In a pick-and-place head, this piece joins two wrist posts above to two blocks below, which carry the suction cups.

Positions are from its centre, x across the machine.
- Posts: feet 20 mm thick and 46 mm wide, at x ±138, each with M6 threads at y ±12.
- Blocks: 20 mm thick and 50 mm wide, at x ±113, each with M6 threads at y ±14.
- Payload 10 kg; the head adds about 8 kg.
- Only the right post resists swinging. Under acceleration the left block's share, 22 N m about the x axis, must cross to it.
- Every gram is moved 25 times a minute.

We need 30 a year. The head is wiped down.

Twist matters more than strength here. I count on this plate alone to hold the left half of the head against swinging. At 20 mm thick and 46 mm wide, 22 N m over the 251 mm from left block to right post twists it about 0.0024 rad, with a shear stress near 5 MPa. At 10 mm it would twist over six times as much.

6061-T6 keeps it to about 0.72 kg. It is milled from plate as a plain 296 x 46 x 20 mm bar, as long as the posts' outer faces are apart and as wide as their feet.

Eight 6.6 mm holes go straight through, with no counterbores. Post screws come from below and block screws from above. Posts and blocks are offset by 25 mm, so each row of 10 mm heads stands clear of the neighbouring piece by 10 mm.

The model, in CadQuery:

```python
"""Wrist base."""

import cadquery as cq

CLEAR = {3: 3.4, 4: 4.5, 5: 5.5, 6: 6.6, 8: 9, 10: 11, 12: 13.5}
ARM_T = 20
ARM_IN = 128
ARM_OUT = ARM_IN + ARM_T
POST_R = 23
POST_SCREW_Y = 12
BLOCK_X = 113
BLOCK_SCREW_Y = 14


def square_of(a, b=None):
    return [(i * a / 2, j * (b or a) / 2) for i in (-1, 1) for j in (-1, 1)]


POST_SCREWS = square_of(2 * ARM_IN + ARM_T, 2 * POST_SCREW_Y)
BLOCK_SCREWS = square_of(2 * BLOCK_X, 2 * BLOCK_SCREW_Y)

base = (
    cq.Workplane("XY")
    .box(2 * ARM_OUT, 2 * POST_R, ARM_T, centered=(True, True, False))
    .edges("|Z")
    .fillet(1)
    .faces(">Z")
    .workplane(origin=(0, 0, ARM_T))
    .pushPoints(POST_SCREWS + BLOCK_SCREWS)
    .hole(CLEAR[6])
)

result = base
```
